The bell links an outrunner motor's magnet ring to its shaft and propeller. Depths are measured down from the propeller's seat.

- Magnet ring: steel, 72 mm outside and 68.4 mm bore, its top edge at 9.5 mm. Inside it sit 28 magnets, 5.6 mm wide, reaching up to 11 mm.
- Shaft: 12.04 mm where it meets the bell, with a 14 mm head above the seat.
- Propeller: four M3 screws on a 20 mm circle, which reach 5 mm deep; its round middle is 27 mm across. Two blade screw heads, 10 mm across and centred 30 mm from the axis, hang 2.5 mm below the seat.
- Fixed parts inside: stator 63 mm across, up to 11 mm; windings up to 8 mm, within 29.5 mm radius.

It turns at up to 5,600 rpm with 3 N m. The windings need air, and a failed glue joint must not let the ring slip. It flies through spray. 900 a year are needed.

At this speed the bell must run true, so I turn it from 6061 and mill the openings afterwards.

A 28 mm boss takes the propeller, with the shaft pressed into a 12 mm bore 7 mm long. The four M3 threads go through the same 7 mm. The inner ceiling lies 7 mm down, 1 mm above the windings. Six curved vents, 11 mm wide, let air through and leave spokes 4.6 mm wide and 4 mm thick.

A 68.34 mm spigot reaches 3.5 mm into the magnet ring and centres it. Its bore is 65 mm, 1 mm clear of the stator all round. Glue alone shouldn't carry the torque, so 28 notches of 5.9 mm turn the spigot's end into fingers that stand between the magnets. At 3 N m the whole force there is 90 N. Even one finger alone, about 1.57 x 1.67 mm and loaded 1.3 mm from its root, would see some 170 MPa in bending, below the alloy's yield.

CAD program (FreeCAD, mm):

```python
"""Motor bell. z points up, and the propeller's seat is at z = 34."""

import math
import FreeCAD as App
import Part
from FreeCAD import Vector

POD_D = 72
SEAT_TOP = 8
STATOR_STACK = 15
POLES = 28
RING_TOP = 24.5
RING_BORE = 68.4
BELL_SPIGOT, BELL_ROOM, BELL_CEILING, BELL_TOP, BELL_BOSS_D, BELL_BOSS = 21, 65, 27, 31, 28, 34
MAGNET_WIDTH, MAGNET_PLAY = 5.6, 0.3
BELL_NOTCH, BELL_NOTCH_FLOOR = MAGNET_WIDTH + MAGNET_PLAY, SEAT_TOP + STATOR_STACK + MAGNET_PLAY  # the spigot's fingers stand between the magnets, and key the ring
VENTS, VENT_R, VENT_WIDTH, VENT_ARC = 6, 24, 11, 22
SHAFT_SEAT = 12
SLIP = 0.06  # off the diameter of each spigot
BELL_SPIGOT_FIT = RING_BORE - SLIP
PROP_SCREW_R = 10

Z = Vector(0, 0, 1)


def spun(points, angle):
    """Points (x, y, ...) turned about the origin."""
    c, s = math.cos(math.radians(angle)), math.sin(math.radians(angle))
    return [Vector(p[0] * c - p[1] * s, p[0] * s + p[1] * c, *p[2:]) for p in points]


def turned(*corners):
    """A solid of revolution about z through corners (radius, z)."""
    points = [Vector(r, 0, z) for r, z in corners]
    face = Part.Face(Part.makePolygon(points + points[:1]))
    return face.revolve(Vector(0, 0, 0), Z, 360)


def on_circle(radius, angles=(45, 135, 225, 315)):
    return [spun([(radius, 0, BELL_CEILING)], angle)[0] for angle in angles]


PROP_SCREWS = on_circle(PROP_SCREW_R)

spigot = BELL_SPIGOT_FIT / 2
bell = turned((SHAFT_SEAT / 2, BELL_CEILING), (BELL_ROOM / 2, BELL_CEILING), (BELL_ROOM / 2, BELL_SPIGOT), (spigot - 0.3, BELL_SPIGOT), (spigot, BELL_SPIGOT + 0.3), (spigot, RING_TOP),
              (POD_D / 2, RING_TOP), (POD_D / 2, BELL_TOP - 2), (POD_D / 2 - 2, BELL_TOP), (BELL_BOSS_D / 2, BELL_TOP), (BELL_BOSS_D / 2, BELL_BOSS),
              (SHAFT_SEAT / 2 + 0.5, BELL_BOSS), (SHAFT_SEAT / 2, BELL_BOSS - 0.5))

# vents: arc slots with round ends
half = VENT_ARC / 2
inner = on_circle(VENT_R - VENT_WIDTH / 2, (-half, 0, half))
outer = on_circle(VENT_R + VENT_WIDTH / 2, (half, 0, -half))
end = spun([(VENT_R, VENT_WIDTH / 2, BELL_CEILING)], half)[0]
start = spun([(VENT_R, -VENT_WIDTH / 2, BELL_CEILING)], -half)[0]
slot = Part.Wire([
    Part.Arc(*inner).toShape(),
    Part.Arc(inner[2], end, outer[0]).toShape(),
    Part.Arc(*outer).toShape(),
    Part.Arc(outer[2], start, inner[0]).toShape(),
])
vent = Part.Face(slot).extrude(Vector(0, 0, BELL_BOSS - BELL_CEILING))
vents = [vent.rotated(Vector(0, 0, 0), Z, 360 / VENTS * k) for k in range(VENTS)]

screws = [Part.makeCylinder(1.5, BELL_BOSS - BELL_CEILING, p) for p in PROP_SCREWS]

notch = Part.makeBox(BELL_NOTCH, BELL_NOTCH, BELL_NOTCH_FLOOR - BELL_SPIGOT,
                     Vector(BELL_ROOM / 2 - BELL_NOTCH / 2, -BELL_NOTCH / 2, BELL_SPIGOT))
notches = [notch.rotated(Vector(0, 0, 0), Z, 360 / POLES * k) for k in range(POLES)]

result = bell.cut(vents + screws).cut(notches)
Part.show(result)
```
